The gas spring of a scissor lift pushes on a steel stud held above one of the arms. This part carries the stud. Its eye's centre is the datum.

The arm is steel tube, 20 mm wide, with its flat upper face 21 mm below the eye. The stud is 14 mm in diameter and lies square across the arm. The spring doesn't act over the arm but 25.5 mm to one side of its middle.

Folded, the spring pushes with up to 1,840 N, at 23° to the arm and rising from it. Fully raised it pushes with 1,560 N, almost straight away from the arm. Folded, the worktop's underside is 13 mm above the eye. Dry indoor use. One per product, so 30,000 a year.

The sideways offset rules here. Raised, it bends the lug across the arm with 1,560 N × 25.5 mm = 40 N m. A flat 3 mm plate with a 30 mm foot has only 45 mm³ that way and would see nearly 900 MPa.

So the lug is a stub of box tube standing on the arm, 20 mm across it, 30 mm along it and with a 2 mm wall, in S355. That leaves about 46 MPa raised, and 60 MPa folded, where the thrust also twists it. Its width matches the arm, so the side walls stand in line with the arm's own.

The stub is 31 mm long, which puts 10 mm of it above the eye and still clears the worktop. The eye is a 14.1 mm hole through both side walls, so that the stud is held at two places 18 mm apart. Sawing and drilling are all it needs before welding.

The part in FreeCAD (millimetres):

```python
"""Upper lug. A stub of box tube along x that stands on the front inner arm; its eye is at the origin."""

import FreeCAD as App
import Part
from FreeCAD import Vector

TUBE = 20
TUBE_R = 2.5
SLEEVE_HOLE = 14.1
UPPER_EYE = (280, 31)
LUG_RIM = 10
UPPER_LUG_W, UPPER_LUG_WALL, UPPER_LUG_SHIFT = 30, 2, 5  # box tube, set toward the crossing from its eye


def rounded_bar(width, height, radius, length):
    """Rectangular bar along x with rounded long edges, centred on the origin."""
    bar = Part.makeBox(length, width, height, Vector(-length / 2, -width / 2, -height / 2))
    long_edges = [e for e in bar.Edges if abs(e.tangentAt(e.FirstParameter).x) > 0.9]
    return bar.makeFillet(radius, long_edges)


def box_tube(width, height, wall, length):
    """Rectangular tube along x."""
    bore = rounded_bar(width - 2 * wall, height - 2 * wall, TUBE_R - wall, length)
    return rounded_bar(width, height, TUBE_R, length).cut(bore)


length = UPPER_EYE[1] - TUBE / 2 + LUG_RIM
tube = box_tube(TUBE, UPPER_LUG_W, UPPER_LUG_WALL, length)
tube.translate(Vector(LUG_RIM - length / 2, 0, -UPPER_LUG_SHIFT))
eye = Part.makeCylinder(SLEEVE_HOLE / 2, 2 * TUBE, Vector(0, -TUBE, 0), Vector(0, 1, 0))
lug = tube.cut(eye)

result = lug
Part.show(result)
```
